The drone's rotor blades are 13 mm thick at the root, too thick to mould solid in one go. We mould an inner piece first and the blade round it. This note is about the inner piece for the anticlockwise blades, 400,000 a year.

The outer shot is nylon 6 with 30% glass. It must flow all round your piece, hold on to it and not push it aside. Measured from the pivot, the finished blade is:

| Distance | Leading / trailing edge | Thickness | Pitch |
|---|---|---|---|
| 24 mm | +17 / -17 | 12 mm | 0° |
| 100 mm | +27 / -48 | 9.4 mm | 13° |
| 200 mm | +34 / -71 | 7.2 mm | 16° |
| 350 mm | +29 / -56 | 6.4 mm | 11.5° |

The root is an eye of 19 mm radius with a 14.2 mm hole. At 2,500 rpm the blade pulls 6.6 kN on its pivot. It works outdoors, in moist air.

The core takes the middle 40% of the thickness. That makes it 5.2 mm thick at the eye, with 3.9 mm of outer shot on each face, so neither shot is anywhere near 13 mm thick. It ends 350 mm out, where the blade is thin enough to mould alone.

I use the same glass-filled nylon as the outer shot: both then swell alike in moist air and stretch alike under the pull. They don't shrink together, though: the core has already shrunk when the outer shot cools round it, which leaves some stress between them. It is injection-moulded from the root.

Across the chord the core starts 8% behind the leading edge. It ends at 86% near the root and at 55% at its tip, because the trailing edge is too thin to share. Round the eye it stays 3.5 mm inside the outline.

Seventeen pairs of 3 mm pips reach the blade's surfaces and centre the core in the second mould: one pair at 60 mm, two each at 100, 145, 185, 225, 270, 305 and 340 mm, and two just beyond the eye's hole, clear of the washers that the eye turns between and of its narrowest section. They stand this close because the core is limp: if the last stood at 270 mm, the 80 mm beyond would be only 2.6 mm thick, and 0.01 MPa more melt pressure on one face would bend its tip 3.7 mm even if it stayed cold, through its 1.9 mm of cover. With all seventeen, at half its cold stiffness, as in the hot mould, 0.3 MPa takes up less than half the cover. I've asked the blade's designer to leave room for the same pips in the outer shot, and the designer of the clockwise core to mirror them. More than 0.3 MPa could still push the core aside, so both faces must fill together, and the first blades must be cut open to see where the core lies. Two 4 mm holes, 100 and 200 mm out, let the outer shot join through it and key the layers together.

The part in FreeCAD (millimetres):

```python
"""Blade core. A solid blade 13 thick would void in one shot, so its core is moulded first"""

import math
import FreeCAD as App
import Part
from FreeCAD import Vector

BOTH = (-1, 1)


def cos(angle):
    return math.cos(math.radians(angle))


def tan(angle):
    return math.tan(math.radians(angle))


BLADE_PIVOT = 40
BLADE_ROOT_T, EYE_R, EYE_END = 13, 19, 30  # a blade pulls 6.6 kN at 2,500 rpm: 21 MPa across the solid eye
SLEEVE_D = 14
ROTOR_R = 687.5
BLADE = [(24, 17, -17, 12, 0), (60, 20, -25, 12, 4), (100, 27, -48, 9.4, 13), (145, 33, -68, 7.6, 17), (200, 34, -71, 7.2, 16), (270, 32, -65, 6.8, 13.5),
         (350, 29, -56, 6.4, 11.5), (430, 25, -47, 6, 10), (510, 20, -39, 5.4, 8.5), (580, 15, -33, 4, 7.5), (622, 9, -29, 3, 7), (ROTOR_R - BLADE_PIVOT - 0.5, -2, -26, 2.2, 7)]
CORE_SHARE, CORE_COVER, CORE_FRONT, CORE_BACK = 0.4, 3.5, 0.08, (0.86, 0.82, 0.75, 0.68, 0.65, 0.6, 0.55)  # the blade's core: its share of the thickness and, station by station, of the chord
CORE_KEYS = (2, 4)  # by station
CORE_PIPS = [(13, -11), (13, 11), (60, -7), (100, -18), (100, 13), (145, -23), (145, 13), (185, -23), (185, 13), (225, -20), (225, 13),
             (270, -16), (270, 13), (305, -13), (305, 13), (340, -10), (340, 13)]  # along and across the blade, at most 47 apart along it, so that 0.3 MPa more melt pressure on one face bends the core through less than half its cover


def outline(corners, height, inset=0):
    """A wire through corners (x, y) or (x, y, radius) at a height, drawn in by inset."""
    spots = [Vector(c[0], c[1], height) for c in corners]
    hand = math.copysign(1, sum(a.cross(b).z for a, b in zip(spots, spots[1:] + spots[:1])))
    runs = []
    for k, corner in enumerate(corners):
        come, go = (spots[k] - spots[k - 1]).normalize(), (spots[(k + 1) % len(spots)] - spots[k]).normalize()
        spot = spots[k] + Vector(0, 0, hand).cross(come + go) * (inset / (1 + come.dot(go)))
        if len(corner) > 2 and corner[2]:
            radius = max(corner[2] - inset * math.copysign(1, hand * come.cross(go).z), 0.3)
            half = math.degrees(come.getAngle(go)) / 2
            runs.append([spot - come * (radius * tan(half)), spot + (go - come).normalize() * (radius * (1 / cos(half) - 1)), spot + go * (radius * tan(half))])
        else:
            runs.append([spot])
    edges = []
    for run, following in zip(runs, runs[1:] + runs[:1]):
        if len(run) > 1:
            edges.append(Part.Arc(*run).toShape())
        edges.append(Part.makeLine(run[-1], following[0]))
    return Part.Wire(edges)


def pad(corners, start, end, draft):
    """A solid on an outline between two heights; draft narrows it toward the end."""
    return Part.makeLoft([outline(corners, start), outline(corners, end, abs(end - start) * tan(draft))], True, True)


def post(d, start, end, at=(0, 0)):
    """A round boss or hole."""
    return Part.makeCylinder(d / 2, end - start, Vector(at[0], at[1], start))


def blade_point(station, chordwise, face):
    """A point of a blade section, from the leading (0) to the trailing edge (1), on the back (1), camber line (0) or face (-1)."""
    x, lead, trail, thick, pitch = station
    s, edge = chordwise, max(0.45, 3 - x / 36)  # the trailing edge fills out toward the root, where the pull is greatest
    half = 5 * (0.2969 * math.sqrt(s) - 0.126 * s - 0.3516 * s ** 2 + 0.2843 * s ** 3 - 0.1036 * s ** 4) * (thick - 0.75 * edge) + edge * s  # NACA four-digit section
    y = lead + (trail - lead) * s
    return Vector(x, y, y * tan(pitch) + (lead - trail) * s * (1 - s) * pitch / 120 + face * half)


def blade_section(station, front=0, back=1, share=1):
    """An aerofoil, or a share of its thickness between two places on its chord."""
    steps = [front + (back - front) * s for s in (1, 0.8, 0.6, 0.4, 0.22, 0.1, 0.025)]
    points = [*(blade_point(station, s, share) for s in steps), blade_point(station, front, 0), *(blade_point(station, s, -share) for s in steps[::-1])]
    curve = Part.BSplineCurve()
    curve.interpolate(Points=points, Parameters=[float(k) for k in range(len(points))])
    return Part.Wire([curve.toShape(), Part.makeLine(points[-1], points[0])])


EYE = [(-EYE_R, -EYE_R, EYE_R - 0.5), (EYE_END, -EYE_R, 3), (EYE_END, EYE_R, 3), (-EYE_R, EYE_R, EYE_R - 0.5)]


def blade_form():
    """The outside of a blade for a rotor that turns anticlockwise seen from above."""
    blade = Part.makeLoft([blade_section(station) for station in BLADE], True, False, False, 8)
    for up in BOTH:
        blade = blade.fuse(pad(EYE, 0, up * BLADE_ROOT_T / 2, 1)).removeSplitter()
    return blade.cut(post(SLEEVE_D + 0.2, -BLADE_ROOT_T, BLADE_ROOT_T))


def core_form():
    """The middle layer of the blade's thick half. Its pips centre it in the mould, and the second shot keys through its holes."""
    r = EYE_R - CORE_COVER
    core = Part.makeLoft([blade_section(station, CORE_FRONT, back, CORE_SHARE) for station, back in zip(BLADE, CORE_BACK)], True, False, False, 8)
    for up in BOTH:
        eye = pad([(-r, -r, r - 0.5), (EYE_END - CORE_COVER, -r, 1), (EYE_END - CORE_COVER, r, 1), (-r, r, r - 0.5)], 0, up * CORE_SHARE * BLADE_ROOT_T / 2, 1)
        core = core.fuse(eye).removeSplitter()
    for at in CORE_PIPS:  # each makes a pair, which the blade's form trims to its surfaces
        core = core.fuse(post(3, -BLADE_ROOT_T, BLADE_ROOT_T, at))
    core = core.removeSplitter()
    for k in CORE_KEYS:
        x, y, z = blade_point(BLADE[k], 0.4, 0)
        core = core.cut(post(4, z - BLADE_ROOT_T, z + BLADE_ROOT_T, (x, y)))
    return core


result = core_form().common(blade_form())
Part.show(result)
```
